Each of a cart's two safety laser scanners needs a stiff upright between the chassis plate and its back. Heights are from the top of that plate, which has two 6.6 mm holes, 24 mm apart, for screws from below. The scanner weighs 160 g. Its flat back is 50 mm wide with rounded corners, reaches from 57 to 92 mm and has two M4 threads, 10 mm deep, 24 mm apart at 72 mm. A collar overhangs the back by 3 mm from 92 mm upward. The back stands 11 mm to one side of the line of the plate's holes. The cart jolts over floor joints, and the scan must not wobble. The yearly need is 120.

A bent sheet bracket would be lighter, but it can spring at each jolt and tilt the scan. With only 160 g to carry, a solid block costs little weight: 22 x 44 x 91 mm of 6061, about 0.24 kg.

The 22 mm depth puts the scanner's back 11 mm from the line of screws and leaves 8 mm of metal on either side of an M6 thread. The 91 mm height backs nearly all of the scanner's flat face and stays 1 mm under its collar. The 44 mm width leaves 10 mm outside each screw's centre.

Flat bar isn't stocked at 22 x 44 mm, so the block is sawn from 25 x 50 mm bar and milled to size, the foot square to the scanner's face. Then it is drilled and tapped. Two M6 threads, 14 mm deep, take the screws from below. Two 4.5 mm holes run straight through for M4 screws into the scanner.

The model, in CadQuery:

```python
"""Scanner mount."""

import math
import cadquery as cq

PITCH = {2.5: 0.45, 3: 0.5, 4: 0.7, 5: 0.8, 6: 1, 8: 1.25, 10: 1.5, 12: 1.75}
CLEARANCE = {2.5: 2.9, 3: 3.4, 4: 4.5, 5: 5.5, 6: 6.6, 8: 9, 10: 11}  # ISO 273, medium
SIDES = (1, -1)


def tan(degrees):
    return math.tan(math.radians(degrees))


def tapped(d, depth):
    """Blind threads, drilled three pitches deeper."""
    core, floor = (d - PITCH[d]) / 2, depth + 3 * PITCH[d]
    return (
        cq.Workplane("XZ")
        .polyline([(0, 0), (d / 2, 0), (d / 2, depth), (core, depth), (core, floor), (0, floor + core * tan(20))])
        .close()
        .revolve(360, (0, 0), (0, 1))
    )


MOUNT = (22, 44, 91)
SCANNER_SCREWS = [(end * 12, 0) for end in SIDES]


def make_scanner_mount():
    mount = (
        cq.Workplane("XY")
        .box(*MOUNT, centered=(True, True, False))
        .faces(">X")
        .workplane(origin=(0, 0, 72))
        .pushPoints(SCANNER_SCREWS)
        .hole(CLEARANCE[4])
    )
    for end in SIDES:
        mount = mount.cut(tapped(6, 14).translate((0, end * 12, 0)))
    return mount


result = make_scanner_mount()
```
